Please design the tread surface for the driver's treadle on a stand-on tow tractor. It gives grip to wet shoes, and must keep grit out of the slot round the treadle.

The treadle is a steel plate, 390 mm wide and 421 mm long, with 5 mm corner radii. At rest its top is flush with the steel deck, and a 3 mm slot runs all round it. It hinges 86 mm behind its rear edge; underfoot its front edge sinks 8 mm and its rear edge 1.4 mm. The deck's own covering is 3 mm thick, and will be cut out to suit your outline.

A driver of 100 kg stands on it all shift, with oil and water about. Quantity: 120 a year.

Grit gets in wherever the slot is open, so the mat is larger than the treadle. It bridges the 3 mm slot and lies 15 mm on the deck all round: 426 by 457 mm, with corners of 23 mm that run parallel to the treadle's.

The front edge sinks 8 mm while the deck stays put, so the rim has to flex. The mat is therefore glued in the middle only, and the bend spreads over the loose rubber instead of creasing at the slot.

At 3 mm over its studs it is level with the deck's covering and leaves no edge to trip on. NBR stands the oil that shoes bring in. It is a flat outline without holes, laser cut from sheet, so 120 a year need no cutting tool.

Smooth rubber is slippery under a shoe with oil and water on it. The top therefore has round studs, 12 mm across, 1 mm high and 20 mm from middle to middle. Their edges grip the sole, and oil and water escape into the 8 mm between them. The NBR sheet is bought with the studs moulded on, 2 mm thick between them, and is laid with the studs up. A maker's own pattern of about that size and height will do, and the cut may run through studs at the edge.

The part in FreeCAD (millimetres):

```python
"""Treadle mat. Glued in the middle only. Its loose rim lies on the deck, and keeps grit out of the gap.

x = 0 is the treadle's middle; the treadle's front edge lies at y = 593 and its rear edge at y = 1014. z = 0 is the mat's underside."""

import FreeCAD as App
import Part
from FreeCAD import Vector

MAT = 3
TREADLE_X, TREADLE_Y0, TREADLE_Y1, TREADLE_GAP, TREADLE_LAP = 195, 593, 1014, 3, 15
STUD, STUD_PITCH, STUD_ROWS = (12, 1), 20, (21, 22)  # diameter and height, within the mat's thickness; how many across and along

grow = TREADLE_GAP + TREADLE_LAP
base = MAT - STUD[1]
mat = Part.makeBox(2 * (TREADLE_X + grow), TREADLE_Y1 - TREADLE_Y0 + 2 * grow, base,
                   Vector(-TREADLE_X - grow, TREADLE_Y0 - grow, 0))
corners = [e for e in mat.Edges if abs(e.CenterOfMass.z - base / 2) < 0.01]
mat = mat.makeFillet(5 + grow, corners)

# moulded studs, for grip on wet and oily shoes
columns, rows = STUD_ROWS
x0 = -(columns - 1) * STUD_PITCH / 2
y0 = (TREADLE_Y0 + TREADLE_Y1) / 2 - (rows - 1) * STUD_PITCH / 2
studs = [Part.makeCylinder(STUD[0] / 2, STUD[1], Vector(x0 + i * STUD_PITCH, y0 + j * STUD_PITCH, base))
         for i in range(columns) for j in range(rows)]

result = mat.multiFuse(studs).removeSplitter()
Part.show(result)
```
